A belt pulley on a mower pokes through the chassis front wall, beside a housing that swings. Hands and grass must be kept off the part that shows.

Sizes in mm: x forward of the wall's front face, y right of the centreline, z above ground.

- Pulley with belt: radius 52.6 about x −41, z 245; its free end is at y 161.5.
- Both belts come off over that end, so keep at least 10 free beside it.
- Wall opening to cover: up to y 171, z 199 to 291.
- The swinging housing's side is at y 140 and closes the guard's left; do not touch it.
- A rubber apron on the wall starts at y 175, and below z 191 at y 142.
- The wall is 3 mm mild steel.
- Outdoors, with wet clippings. 300 a year.

The guard only has to keep things out, so 1.5 mm DC01 is enough. It is laser-cut, folded and welded to the wall, then coated with the chassis.

It is a shallow hood: one side plate with three flanges folded toward the housing. The side's outer face is at y 174, between the opening's edge at 171 and the apron at 175. Its inner face leaves 11 mm beside the pulley for the belts, but the opening's edge leaves only 9.5, which is 0.5 too little. The wall's designer is asked to cut the opening to y 171.5 before the wall is made; the side plate still lands on the wall.

The flanges stop at y 143, 3 mm short of the housing. The front one stands 30 mm ahead of the wall, 17 mm clear of the belt. The upper and lower ones slope back toward z 298 and 192, 7 mm outside the opening. Each flange ends short of the guard's corners, so the folds do not run into each other. With 3.3 mm at every end, the sloping ones would stop 3 mm off the wall, too wide a gap for a weld in 1.5 mm sheet; the side plate's edge meets the wall. Their wall ends are therefore only 1.6 mm short, which leaves the weld a gap that narrows from 1.4 mm at the outer face to 0.7 at the inner. The front corners would also stand open by 4 mm, which lets clippings in: there the flanges end 2 mm short, which still keeps the folds 0.3 mm apart and leaves slots under 2 mm. Relief cuts that run past the flanges' ends would bite into the next fold there, so the side plate is instead cut back all along to where the folds begin. The model below doesn't include the wall or its opening.

CAD program (CadQuery, mm):

```python
"""Pulley guard. Here x runs rearward, and the wall's front face is at x = -303; y and z are as in the brief."""

import math
import cadquery as cq


def polar(centre, radius, degrees):
    return (centre[0] + radius * math.cos(math.radians(degrees)), centre[1] + radius * math.sin(math.radians(degrees)))


def heading(a, b):
    return math.degrees(math.atan2(b[1] - a[1], b[0] - a[0]))


def toward(a, b, distance):
    return polar(a, distance, heading(a, b))


BODY_X = (-303, 565)
COVER_T = 1.5
PULLEY_GUARD, PULLEY_GUARD_Y = [(BODY_X[0], 192), (-333, 208), (-333, 282), (BODY_X[0], 298)], (143, 174)  # (x, z) of the guard's corners; y of the flanges' free edges and of the side plate's outer face
GUARD_FLAT = [(BODY_X[0], 195.4), (-330, 209.8), (-330, 280.2), (BODY_X[0], 294.6)]  # the side plate ends where the folds begin, 3 inside the flanges' outer faces
FLANGE_ENDS = (1.6, 2, 2, 1.6)  # how far the flanges end short of each corner: less at the wall, for the weld


def flange(a, b, inner, outer, t, radius):
    """A flange with its fold, from a to b along its outer face. The profile's x runs into the guard, its y along y."""
    along = (b[0] - a[0], 0, b[1] - a[1])
    inward = (along[2], 0, -along[0])
    depth = radius + t
    bend = outer - depth
    s = math.sqrt(0.5)
    return (
        cq.Workplane(cq.Plane(origin=(a[0], 0, a[1]), xDir=inward, normal=along))
        .moveTo(0, inner)
        .lineTo(0, bend)
        .threePointArc((depth - depth * s, bend + depth * s), (depth, outer))
        .lineTo(depth, outer - t)
        .threePointArc((depth - radius * s, bend + radius * s), (t, bend))
        .lineTo(t, inner)
        .close()
        .extrude(math.dist(a, b))
    )


inner, outer = PULLEY_GUARD_Y
guard = cq.Workplane("XZ", origin=(0, outer, 0)).polyline(GUARD_FLAT).close().extrude(COVER_T)
for a, b, short_a, short_b in zip(PULLEY_GUARD, PULLEY_GUARD[1:], FLANGE_ENDS, FLANGE_ENDS[1:]):
    a, b = toward(a, b, short_a), toward(b, a, short_b)
    guard = guard.union(flange(a, b, inner, outer, COVER_T, COVER_T))

result = guard
```
